On the side of a painting robot's turret sits a cast cable duct. Cables and purge air pass from one to the other through a window, and solvent vapour must not get in at the joint.

All positions are from the centre of the window (forward, up), in mm:
- The window is 100 × 90 with 25 corner radii.
- The machined pad round it reaches from −84 to 76 and from −75 to 75, with 24 corner radii.
- M6 screws pass at (−58, −49), (−58, 49), (64, −49) and (64, 45).
- Two 6 mm dowels at (−60, 0) and (64, 0) locate the duct.
- The joint closes to 1 mm.
- Pressure inside is 0.085 bar. Thinner is used outside.
- 200 a year.

Material first: FKM, which stands up to hydrocarbon thinners, though not to ketones or esters. The part is cut from sheet by water jet, not by laser, as burnt FKM gives off poisonous hydrogen fluoride.

It is 1 mm thick, the same as the closed joint. A sheet of 1.2 mm would need a squeeze of 17%, but solid rubber can only give way sideways, which a band this wide and thin hardly can: it would take tens of MPa. Four M6 screws at 10 kN each press on 13,700 mm² with 2.9 MPa, which is plenty to seal 0.0085 MPa but would leave the joint almost 0.2 mm too wide on the thicker sheet. The 1 mm sheet hardly gives way either, so the joint closes to 1 mm on it.

The outline follows the pad but stays 2 mm inside its edge, so no rubber shows or gets pinched when the duct is screwed on. That makes it 156 × 146 mm. The opening equals the window, which leaves a band 24 to 32 mm wide.

All six holes are 6.6 mm. For the screws that is ordinary clearance. At the dowels it leaves 0.3 mm all round, so the rubber can't push the duct off its position. The thinnest strip beside a hole is 6.7 mm, at the rear dowel toward the window and at the front holes toward the outer edge.

The part in FreeCAD (millimetres):

```python
"""Duct gasket. X is forward and Y up, from the turret's origin: the centre of the window is at (-12, 527)."""

import FreeCAD as App
import Part
from FreeCAD import Vector

CLEAR = {3: 3.4, 4: 4.5, 5: 5.5, 6: 6.6, 8: 9, 10: 11, 12: 13.5, 16: 17.5, 20: 22}


def grid(first, second):
    return [(a, b) for a in first for b in second]


def oblong(a0, a1, b0, b1, r, t):
    """A flat piece with rounded corners, lying on z = 0."""
    box = Part.makeBox(a1 - a0, b1 - b0, t, Vector(a0, b0, 0))
    uprights = [e for e in box.Edges if abs(e.CenterOfMass.z - t / 2) < 1e-6]
    return box.makeFillet(r, uprights)


def inset(sizes, by):
    a0, a1, b0, b1, r = sizes
    return a0 + by, a1 - by, b0 + by, b1 - by, r - by


def eyes(spots, size, t):
    """Clearance holes as openings in a sheet."""
    return [Part.makeCylinder(CLEAR[size] / 2, t, Vector(a, b, 0)) for a, b in spots]


GASKET_T = 1  # as thick as the closed joint: so wide a band of solid rubber hardly gives way
TURRET_FRONT = 70
DUCT_WINDOW = (-62, 38, 482, 572, 25)
DUCT_SPOTS = [(-70, 478), (-70, 576), (52, 478), (52, 572)]
DUCT_DOWELS = grid((-72, 52), (527,))  # the dowels that locate the duct on the turret
DUCT_PAD = (-96, TURRET_FRONT - 6, 452, 602, 24)

blank = oblong(*inset(DUCT_PAD, 2), GASKET_T)
openings = [oblong(*DUCT_WINDOW, GASKET_T), *eyes(DUCT_SPOTS + DUCT_DOWELS, 6, GASKET_T)]
piece = blank.cut(openings)

result = piece
Part.show(result)
```
